Between two bellows on a finger's back, air at up to 90 kPa must cross a support 20 mm long. The pipe stands in the support's 3.2 mm square socket, which spans 1.5 to 5.6 mm above the cloth, with its axis at 11.5 mm. Each bellows has a soft neck of 9.1 mm bore and 0.45 mm wall, clamped from outside in a 10.4 mm slot 9.2 mm from the middle, and is at least 9.8 mm wide inside its folds. The next pipe is 40 mm away, and the pair must stop the finger at straight when suction pulls them together with 7 N, without shutting off the air; 160,000 a year.

The pipe does three jobs: it passes air, seals two necks and acts as the end stop. Acetal suits them, being stiff, smooth and unaffected by sweat.

A ball bead of 9.7 mm at each clamp stretches the neck by 7%. Beyond the beads the 7 mm tube runs on as a nose, to 39.8 mm overall. At a 40 mm pitch facing noses stand 0.2 mm apart when the finger is straight, so they touch almost at once and stop it there. A notch 1.4 mm wide across each tip lets air past when they do. In the folds the nose has 1.4 mm of room all round.

The 3 mm square peg keeps the pipe from turning. I part the mould through the peg; two core pins meet in the middle, so the bore opens from 4.0 mm there to 4.4 mm at the ends.

The model, in OpenSCAD:

```openscad
/* Link pipe. The origin is the middle of its axis, 11.5 above the cloth; x runs along the finger, z away from the cloth. */

$fn = 96;

BLOCK_L = 20;
BLOCK_WALL = 1.6;
GAP = 20;  // between blocks
AIR_Z = 11.5;  // the bellows' axis above the cloth
PEG = 3;
PEG_BOSS_H = 5.6;
HUB_L = 4.4;
// the bead stretches a neck by 7%, and the block's slot squeezes its wall by 20% there
BEAD_D = 9.7;
PIPE_D = 7;
PIPE_BORE = 4.2;
// the pipes reach into a bellows, and meet when the finger is straight
NOSE_PLAY = 0.1;
NOSE_NOTCH = 1.4;
BEAD_IN = BLOCK_WALL / 2;

PIPE_CHAMFER = 0.4;
PEG_L = 3.7;
PEG_CHAMFER = 0.3;
eps = 0.01;

// Both noses: from the middle of a block of that length to the middle of the
// next gap, with the ball beads over which the necks are stretched.
module noses(length) {
    x = length / 2 - BEAD_IN;
    tip = (length + GAP) / 2 - NOSE_PLAY;
    r = PIPE_D / 2;
    c = PIPE_CHAMFER;

    difference() {
        rotate([0, 90, 0]) {
            rotate_extrude()
                polygon([
                    [0, -tip], [r - c, -tip], [r, -tip + c],
                    [r, tip - c], [r - c, tip], [0, tip]
                ]);
            for (side = [-1, 1])
                translate([0, 0, side * x])
                    sphere(d = BEAD_D);
        }
        for (side = [-1, 1])  // lets the air past when two pipes meet
            translate([side * tip, 0, 0])
                cube([NOSE_NOTCH, 2 * PIPE_D, NOSE_NOTCH], center = true);
    }
}

// Narrowest in the middle, widening towards both tips.
module nose_bore(length) {
    end = (length + GAP) / 2;
    r_mid = (PIPE_BORE - 0.2) / 2;
    r_end = (PIPE_BORE + 0.2) / 2;

    rotate([0, 90, 0])
        rotate_extrude()
            polygon([[0, -end], [r_end, -end], [r_mid, 0], [r_end, end], [0, end]]);
}

// The foot of a pipe, which stands in the base.
module peg() {
    shoulder = PEG_BOSS_H - AIR_Z;
    bottom = shoulder - PEG_L;
    tip_w = PEG - 2 * PEG_CHAMFER;

    hull() {
        translate([-tip_w / 2, -tip_w / 2, bottom])
            cube([tip_w, tip_w, PEG_L]);
        translate([-PEG / 2, -PEG / 2, bottom + PEG_CHAMFER])
            cube([PEG, PEG, PEG_L - PEG_CHAMFER + eps]);
    }
    translate([0, 0, shoulder])
        cylinder(d = HUB_L - 0.1, h = -2 - shoulder);
}

difference() {
    union() {
        noses(BLOCK_L);
        peg();
    }
    nose_bore(BLOCK_L);
}
```
